Every gas hose end on the cutting carriage needs something that holds the hose on its barbed tail for good. That makes eight per machine, 3,200 a year.

Measure from the rear face of the tail's flange. A loose nut fills the first 1.6 mm and must keep turning. The tail's neck is 7.04 mm in diameter up to 5 mm; barbs of 7 mm follow, up to 17 mm. The hose is ISO 3821, 6.3 x 13.3 mm, and swells to 13.7 mm over the barbs.

At the 6 bar test the gas pushes the hose off with about 20 N, and the moving carriage can add 17 N. Other hose ends stand 21.6 mm away, and a spanner for the 14 mm nuts has to pass between. Nothing may cut into the hose.

A screwed hose clip has a lump on one side, just where the spanner must pass. A crimped sleeve stays round and can't work loose, so I choose that.

Crimping needs a ductile metal. Brass C260 folds without cracking, where free-cutting brass might split. The sleeve is turned from bar with a thin wall of 0.75 mm: 15.5 mm outside and 14 mm inside. The hose, at 13.7 mm over the barbs, slides in by hand, and the outside stays below the 16.2 mm corners of a 14 mm nut.

A closed end 2.5 mm thick has a 7 mm reamed hole that presses onto the tail's neck. This ties the sleeve to the tail, so a pull on the hose can't drag both off together. It sits from 2.5 to 5 mm, leaving the nut 0.9 mm of play.

At 15 mm long, the sleeve covers all the barbs and ends 0.5 mm beyond them. The mouth is chamfered inside so that it doesn't cut the hose.

The part in FreeCAD (millimetres):

```python
"""Ferrule, from the outer face of its closed end, 2.5 mm behind the tail's flange; z points toward the hose."""

import FreeCAD as App
import Part
from FreeCAD import Vector

Z = Vector(0, 0, 1)


def reamed(at, along, d, depth):
    return at, along, d, depth, d + 0.6


FERRULE = (15.5, 15, 0.8)  # diameter, length, chamfer at the closed end
# at, along, diameter, depth, diameter of the 90 degree countersink
FERRULE_BORE = [(Vector(0, 0, 15), -Z, 14, 12.5, 14.8), reamed(Vector(0, 0, 0), Z, 7, 2.5)]


def drill(piece, holes):
    """Cuts holes with their countersinks."""
    for at, along, d, depth, sink in holes:
        piece = piece.cut(Part.makeCylinder(d / 2, depth, at, along))
        piece = piece.cut(Part.makeCone(sink / 2, d / 2, (sink - d) / 2, at, along))
    return piece


def turned(size, holes):
    """A piece from round bar."""
    d, length, edge = size
    piece = Part.makeCylinder(d / 2, length)
    piece = piece.makeChamfer(edge, [e for e in piece.Edges if abs(e.CenterOfMass.z) < 1e-6])
    return drill(piece, holes).removeSplitter()


result = turned(FERRULE, FERRULE_BORE)
Part.show(result)
```
